Design the hand tool that stops a lathe tool holder's spindle from turning while its collet nut is tightened or released.

- Datum: the centre of the spindle nose, which is 59 mm across and 10.5 mm long.
- Four half-round slots run the nose's full length, 90° apart. Each is 6.5 mm in diameter, centred on the 59 mm circle.
- A 71 mm flange closes the slots at the rear. The nut's wrench swings just ahead of the nose's front face, so this tool must stay behind that face.
- A coolant tube and a plug stand beside the nose. They leave about 210° free around it.
- A soft grip covers the handle from 72 mm outward.
- Load: 135 N m, in either direction.
- It is used with wet hands, among coolant and chips.
- Yearly need: 600.

A flat hook cut from 6 mm plate does the whole job. It fits the 10.5 mm nose with 4.5 mm to spare, and turned over it holds against the opposite torque. From heel to tooth it spans about 167°, inside the free 210°.

The tooth is 6 mm wide and reaches 2.8 mm into the slot. Square corners would lie 4.1 mm from the slot's centre and could not enter its 3.25 mm radius, so they are rounded to 2.5 mm.

At 135 N m the tooth pushes with 135 / 0.0295 = 4.6 kN, on a narrow line of contact. That calls for 42CrMo4, hardened after laser cutting. Shear at the tooth's root is 4600 / (6 × 6) = 128 MPa.

The hook widens from about 10 mm at the tooth to 17 mm near the handle, as bending grows.

The handle is 21 mm wide and ends 213 mm out. Held 180 mm out, 135 N m takes 135 / 0.18 = 750 N, a two-handed pull that bends the handle's start with 750 × 110 / 441 = 187 MPa. Blackening finishes it.

The model, in FreeCAD:

```python
"""Hook wrench."""

import math

import FreeCAD as App
import Part
from FreeCAD import Vector

NOSE_D = 59
HOOK_T, HOOK_ANGLE, HOOK_TOOTH_W, HOOK_TOOTH_L, HOOK_TOOTH_R, HOOK_TIP_R, HOOK_CORNER = 6, 150, 6, 2.8, 2.5, 39.5, 1
HOOK_CROWN, HOOK_NAPE, HOOK_HEEL = Vector(4, 41.5, 0), Vector(37, 28, 0), 32
HOOK_LOW, HOOK_HIGH, HOOK_NECK, HOOK_END = -7, 14, 70, 213

nose_r = NOSE_D / 2
end_r = (HOOK_HIGH - HOOK_LOW) / 2
turn = App.Rotation(Vector(0, 0, 1), HOOK_ANGLE)
tip = turn.multVec(Vector(HOOK_TIP_R, HOOK_TOOTH_W / 2, 0))

# the tooth, from the nose's circle to the end of the hook
tooth_root = turn.multVec(Vector(math.sqrt(nose_r**2 - (HOOK_TOOTH_W / 2) ** 2), -HOOK_TOOTH_W / 2, 0))
tooth_low = turn.multVec(Vector(nose_r - HOOK_TOOTH_L, -HOOK_TOOTH_W / 2, 0))
tooth_high = turn.multVec(Vector(nose_r - HOOK_TOOTH_L, HOOK_TOOTH_W / 2, 0))

# the arc from the nape runs level into the handle at the neck
neck = Vector(HOOK_NECK, HOOK_HIGH, 0)
chord = HOOK_NAPE - neck
neck_r = chord.Length**2 / (2 * chord.y)
neck_centre = neck + Vector(0, neck_r, 0)
neck_middle = neck_centre + ((neck + HOOK_NAPE) * 0.5 - neck_centre).normalize() * neck_r

end_high = Vector(HOOK_END - end_r, HOOK_HIGH, 0)
end_low = Vector(HOOK_END - end_r, HOOK_LOW, 0)
heel = Vector(HOOK_HEEL, HOOK_LOW, 0)
nose = Vector(nose_r, 0, 0)
nose_middle = App.Rotation(Vector(0, 0, 1), HOOK_ANGLE / 2).multVec(nose)

blank = Part.Face(Part.Wire([
    Part.Arc(tip, HOOK_CROWN, HOOK_NAPE).toShape(),
    Part.Arc(HOOK_NAPE, neck_middle, neck).toShape(),
    Part.LineSegment(neck, end_high).toShape(),
    Part.Arc(end_high, Vector(HOOK_END, (HOOK_HIGH + HOOK_LOW) / 2, 0), end_low).toShape(),
    Part.LineSegment(end_low, heel).toShape(),
    Part.LineSegment(heel, nose).toShape(),
    Part.Arc(nose, nose_middle, tooth_root).toShape(),
    Part.LineSegment(tooth_root, tooth_low).toShape(),
    Part.LineSegment(tooth_low, tooth_high).toShape(),
    Part.LineSegment(tooth_high, tip).toShape(),
]))
blank.translate(Vector(0, 0, -HOOK_T / 2))
wrench = blank.extrude(Vector(0, 0, HOOK_T))


def upright_edges(shape, points):
    """The edges along Z whose middles are at the points."""
    return [e for e in shape.Edges if any((e.CenterOfMass - p).Length < 0.001 for p in points)]


wrench = wrench.makeFillet(HOOK_TOOTH_R, upright_edges(wrench, (tooth_low, tooth_high)))
wrench = wrench.makeFillet(HOOK_CORNER, upright_edges(wrench, (tip, heel)))

result = wrench
Part.show(result)
```
